An inspection robot hangs from an arm whose turning joint rides on a rail. We need the part that joins that joint to the rail's carriages and lead screw nut.

Datum: the turn axis; z = 0 on top of the carriages, y along the rail.
- Four carriages, 27 mm wide and 45.4 mm long, centred at (±25, ±28), each with M3 threads on a 20 mm square, 3.8 mm deep.
- Nut: M4 threads at (0, ±10), 7.5 mm deep; its body ends at y = ±16.
- Joint housing above: 94 mm round, bore 58 mm, four M4 threads at (±42.35, ±7.47), 9.5 mm deep.
- Inside the housing a foot turns 4 mm above its lower face. Water drips from holes on the foot's 43 mm circle and must get out.
- Load 490 N pulling the joint off the rail; on a slope, up to 177 N m of pitching.
- Outdoors. 20 a year.

Everything bolts through one flat plate, so the screw heads set its thickness. An M3 × 8 screw with 4.9 mm under its head puts 3.1 mm of thread in the carriage. The head then ends at 7.9 mm, just under the top of an 8 mm plate, and the housing sits flat over it.

A 2.5 mm pilot fits the housing's bore and stays 1.5 mm below the turning foot. It also gives depth to sink the two M4 nut screws. The housing is bolted from below through four plain holes.

The plate is 94 mm square, so the housing has support out to its rim when the load pitches. Two 4.5 mm holes at y = ±21.5 let water out beyond the nut's ends.

It is milled from 6061-T6 plate, with pilot and holes in one set-up so that the joint stands centred over the carriages. The housing's seat is milled parallel to the underside, which keeps the joint square to them. Both clamped faces stay free of paint.

The part in CadQuery (millimetres):

```python
"""Carriage plate."""

import math
import cadquery as cq

CLEAR = {2: 2.4, 3: 3.4, 4: 4.5, 5: 5.5, 6: 6.6, 8: 9}
COUNTERBORE = {3: 6.2, 4: 8, 5: 10}
LEAD_IN = 0.5
FIT = 0.04
BAR_X = 25
BLOCK_HOLES = 20
BLOCK_PITCH = 56  # each arm stands on two carriages a rail, which take its pitching moment as a couple
NUT_HOLES = 20
PLATE_T = 8
PLATE_R = 14
PILOT_D = 58
PILOT_H = 2.5
DRAIN_D, DRAIN_PCD = 4.5, 43
HOUSE_D = 94
HOUSE_PCD = 86


def grid_of(w, h):
    return [(x * w / 2, y * h / 2) for x in (-1, 1) for y in (-1, 1)]


BLOCK_SCREWS = [(side * BAR_X + x, y) for side in (-1, 1) for x, y in grid_of(BLOCK_HOLES, BLOCK_HOLES)]
NUT_SCREWS = [(0, -NUT_HOLES / 2), (0, NUT_HOLES / 2)]
HOUSE_SCREWS = grid_of(HOUSE_PCD * math.cos(math.radians(10)), HOUSE_PCD * math.sin(math.radians(10)))

top = PLATE_T + PILOT_H
plate = (
    cq.Workplane("XY")
    .rect(HOUSE_D, HOUSE_D)
    .extrude(PLATE_T)
    .edges("|Z")
    .fillet(PLATE_R)
    .faces(">Z")
    .workplane(origin=(0, 0, PLATE_T))
    .circle((PILOT_D - FIT) / 2)
    .extrude(PILOT_H)
    .faces(">Z")
    .edges()
    .chamfer(LEAD_IN)
)
plate = (
    plate.faces(">Z")
    .workplane(origin=(0, 0, top))
    .pushPoints([(x, y + side * BLOCK_PITCH / 2) for side in (-1, 1) for x, y in BLOCK_SCREWS])
    .cboreHole(CLEAR[3], COUNTERBORE[3], top - 4.9)
    .pushPoints(NUT_SCREWS)
    .cboreHole(CLEAR[4], COUNTERBORE[4], top - 6)
    .pushPoints(HOUSE_SCREWS)
    .hole(CLEAR[4])
    .pushPoints([(0, DRAIN_PCD / 2), (0, -DRAIN_PCD / 2)])
    .hole(DRAIN_D)
)

result = plate
```
